Between a valve's iron top flange, which may reach 130 °C, and the plastic plate of its hand lever goes a part that slows the heat and sheds rain. Taking the flange's face as zero, the flange is 54 mm across and 7.5 mm thick with a recess 30 mm wide and 3 mm deep; on a 42 mm circle stand two steel sleeves of 10 mm at 45° and 225°, which carry all clamping force and torque, and two open 5.5 mm holes at 135° and 315°. The plate lies 9 mm above the flange and has two keys, 3.5 mm deep, 40° long, at radius 26.8 to 28.8 and centred on 135° and 315°; a 24.5 mm lever hub turns in the middle, pipe insulation ends 17.5 mm below the face, and 20,000 sets are built a year.

Glass-filled polyamide conducts little heat and keeps its shape on the warm flange. One moulding without slides gives the whole part, since every feature draws along the stem.

A 3 mm deck lies on the iron, and above it a wall and two bosses carry the plate 9 mm up. The 6 mm between deck and plate is mostly air. A skirt reaches 9.5 mm down, past the flange's lower edge, and hides the hot iron from the hand.

A 29.8 mm spigot centres the part in the recess. The bosses fit round the sleeves with a little play, so they locate and do not bear load. Two slots in the rim take the plate's keys. The middle hole clears the lever's hub by about 0.5 mm all round, and two 5.5 mm drains lie over the flange's open holes.

CAD program (FreeCAD, mm):

```python
"""Barrier. Its origin lies on the top flange."""

import FreeCAD as App
import Part
from FreeCAD import Vector
from math import asin, cos, degrees, radians, sin, tan

FLANGE_CIRCLE = 42
FLANGE_HOLE = 5.5
FLANGE_Z = 142
RECESS_D = 30
RECESS_DEEP = 3
DECK = 3
CORNER = 0.8
DRAFT = 1
FINE_DRAFT = 0.6
BARRIER_R, BARRIER_Z, PLATE_Z, KEY_ANGLE, KEY_DEEP = 29.5, 132.5, 151, 40, 3.5
SLEEVE_D = 10
LEVER_HUB = 24.5


def slope(angle):
    return tan(radians(angle))


def polar(r, angle, z=0):
    return Vector(r * cos(radians(angle)), r * sin(radians(angle)), z)


FLANGE_HOLES = [45 + 90 * k for k in range(4)]  # angles on the flange circle


def turn(shape, angle):
    """A copy of the shape, turned about z."""
    return shape.rotated(Vector(0, 0, 0), Vector(0, 0, 1), angle)


def peg(d, z0, z1, draft=DRAFT):
    """A round peg or core pin that is d across at z0 and narrows toward z1."""
    height = abs(z1 - z0)
    return Part.makeCone(d / 2, d / 2 - height * slope(draft), height, Vector(0, 0, z0), Vector(0, 0, z1 - z0))


def on_flange(shape, angles):
    """Copies of the shape at these angles on the flange circle."""
    return [turn(shape.translated(Vector(FLANGE_CIRCLE / 2, 0, 0)), angle) for angle in angles]


def arc_wall(radii, angle, z0, z1):
    """A piece of ring wall, centred on +x, that has its size at z0 and narrows toward z1."""
    sections = []
    for z, inset in ((z0, 0), (z1, abs(z1 - z0) * slope(FINE_DRAFT))):
        r0, r1 = radii[0] + inset, radii[1] - inset
        a0 = angle / 2 - degrees(asin(inset / r0))
        a1 = angle / 2 - degrees(asin(inset / r1))
        sections.append(Part.Wire([
            Part.Arc(polar(r1, -a1, z), polar(r1, 0, z), polar(r1, a1, z)).toShape(),
            Part.LineSegment(polar(r1, a1, z), polar(r0, a0, z)).toShape(),
            Part.Arc(polar(r0, a0, z), polar(r0, 0, z), polar(r0, -a0, z)).toShape(),
            Part.LineSegment(polar(r0, -a0, z), polar(r1, -a1, z)).toShape(),
        ]))
    return Part.makeLoft(sections, True, True)


def keys(radii, play=0):
    """The two keys under the notch plate, with their tops at z = 0."""
    key = arc_wall(radii, KEY_ANGLE + 3 * play, 0, -KEY_DEEP - play)
    return [turn(key, angle) for angle in (-45, 135)]


low, top = BARRIER_Z - FLANGE_Z, PLATE_Z - FLANGE_Z

barrier = peg(2 * BARRIER_R, low, top, FINE_DRAFT)
barrier = barrier.cut(peg(2 * BARRIER_R - 3.8, low, 0))
barrier = barrier.cut(turn(peg(2 * BARRIER_R - 4.6, top, DECK), 45))  # the seam ends up inside a boss
barrier = barrier.makeFillet(CORNER, [e for e in barrier.Edges
                                      if isinstance(e.Curve, Part.Circle) and abs(e.CenterOfMass.z - DECK) < 0.1])

barrier = barrier.fuse(peg(RECESS_D - 0.2, 0, 0.5 - RECESS_DEEP)).removeSplitter()  # spigot in the F04 recess
for hub in (peg(LEVER_HUB + 1, -RECESS_DEEP, 0), peg(LEVER_HUB + 1, DECK, 0)):
    barrier = barrier.cut(hub)

# bosses round the sleeves
for boss in on_flange(peg(SLEEVE_D + 4.2, DECK, top), FLANGE_HOLES[::2]):
    barrier = barrier.fuse(boss)
barrier = barrier.removeSplitter()
for bore in on_flange(peg(SLEEVE_D + 0.35, top, 0, FINE_DRAFT), FLANGE_HOLES[::2]):
    barrier = barrier.cut(bore)

# drains over the two free flange holes
for drain in on_flange(peg(FLANGE_HOLE, DECK, 0), FLANGE_HOLES[1::2]):
    barrier = barrier.cut(drain)

for key in keys((BARRIER_R - 4, BARRIER_R + 1), 0.3):
    barrier = barrier.cut(key.translated(Vector(0, 0, top)))

result = barrier
Part.show(result)
```
